The operator of an underground drill rig sits beneath a steel frame that still needs its top covering, 25 a year. It must keep off dripping water and small loose rock, and a fitter may stand on it. Take the centre line and the axis of the front pillars as datum. The frame is level, 1,402 mm wide over its pillars, and runs from 51 mm in front of the datum to 1,101 mm behind. Cross beams 102 mm wide lie at 0, 525 and 1,050 mm. Two work lamps hang below by M12 studs, 450 mm either side and 78 mm in front of the datum. Hands will touch the edges.

Rock falls decide the thickness. I take 9.53 mm S235 plate, which dents before it tears; the cross beams leave only 423 mm unsupported. Its resistance to a given fall still has to be tested.

The sheet is cut flat and bent twice on the brake. The flat top is about 1,450 mm wide and covers the frame with some 24 mm to spare on each side. The skirts drop 110 mm and flare outward by 20° from upright, so water drips clear of the pillars, and they stiffen the side edges. A 22 mm inside radius suits this thickness.

It is 1,250 mm long and overhangs the frame by 49 mm at the front, which makes room for the lamps' two 13.5 mm holes. The cut edges are broken 0.3 mm by hand before painting. The sheet is welded to pillars, rails and beams, so it also braces the frame.

CAD program (build123d, mm):

```python
"""Roof. x = 0 on the centre line, y = 0 at the underside and upward, z = 0 at the rear edge and forward; the front pillars' axis is at z = 1150, which is 4950 in DECK_Y's and ROOF_LAMP's count along the rig."""

import math
from build123d import *

SIDES = (-1, 1)
T10 = 9.53
CLEAR = {4: 4.5, 6: 6.6, 8: 9, 10: 11, 12: 13.5, 16: 17.5, 20: 22, 24: 25}
EDGE_BREAK = 0.3  # on the cut edges that the crew's hands meet, before painting
DECK_Y = (4850, 7050, 8300)
DECK_L = 1250
ROOF_LAMP = (450, 4872)
ROOF_PATH = [(-780, -110), (-740, 0, 22), (740, 0, 22), (780, -110)]


def closed(turns):
    """A face from (start, middle, end) of each corner's arc, joined by straights."""
    edges = []
    for (start, middle, end), following in zip(turns, turns[1:] + turns[:1]):
        if (end - start).length > 1e-6:
            edges.append(Edge.make_three_point_arc(start, middle, end))
        if (following[0] - end).length > 1e-6:
            edges.append(Edge.make_line(end, following[0]))
    return Face(Wire(edges))


def polygon(*points):
    """An outline through corners (x, y), or (x, y, radius)."""
    turns = []
    for before, point, after in zip(points[-1:] + points[:-1], points, points[1:] + points[:1]):
        p, r = Vector(*point[:2]), point[2] if len(point) > 2 else 0
        a, b = (Vector(*before[:2]) - p).normalized(), (Vector(*after[:2]) - p).normalized()
        half = math.radians(a.get_angle(b)) / 2
        turns.append((p + a * (r / math.tan(half)), p + (a + b).normalized() * (r / math.sin(half) - r), p + b * (r / math.tan(half))) if r else (p, p, p))
    return closed(turns)


def disc(d, centre=(0, 0)):
    return Face(Wire.make_circle(d / 2, Plane((*centre, 0))))


def folded(thick, path):
    """The section of a sheet that is bent along a path."""
    ways = [(Vector(*b[:2]) - Vector(*a[:2])).normalized() for a, b in zip(path, path[1:])]
    near, far = [], []
    for point, a, b in zip(path, ways[:1] + ways, ways + ways[-1:]):
        shift = Vector(0, 0, 1).cross(a + b) * (thick / (1 + a.dot(b)))
        inside = point[2] if len(point) > 2 else 0
        radii = (inside + thick, inside) if a.cross(b).Z > 0 else (inside, inside + thick)
        near.append((*point[:2], radii[0] if inside else 0))
        far.append((point[0] + shift.X, point[1] + shift.Y, radii[1] if inside else 0))
    return polygon(*near, *far[::-1])


THROUGH = 4000


def plate(thick, outline, on=Plane.XY, mode=Mode.ADD):
    extrude(on * outline, amount=thick, dir=on.z_dir, mode=mode)


def window(*outlines, on=Plane.XY):
    extrude([on.offset(-THROUGH) * o for o in outlines], amount=2 * THROUGH, dir=on.z_dir, mode=Mode.SUBTRACT)


def holes(d, *centres, on=Plane.XY):
    window(*(disc(d, c) for c in centres), on=on)


def break_edges(part, thick, size):
    """Chamfers where the cut meets the two faces of a sheet or plate; size 0 leaves it as it is cut."""
    rims = [e for face in part.faces() if all(abs(e.length - thick) > 0.01 for e in face.edges()) for e in face.edges()]
    if size:
        chamfer([e for e in rims if rims.count(e) == 1], size)


edge = EDGE_BREAK

with BuildPart() as p:
    plate(DECK_L, folded(T10, ROOF_PATH))
    break_edges(p, T10, edge)
    holes(CLEAR[12], *((s * ROOF_LAMP[0], DECK_Y[0] + DECK_L - ROOF_LAMP[1]) for s in SIDES), on=Plane.XZ)

result = p.part
```
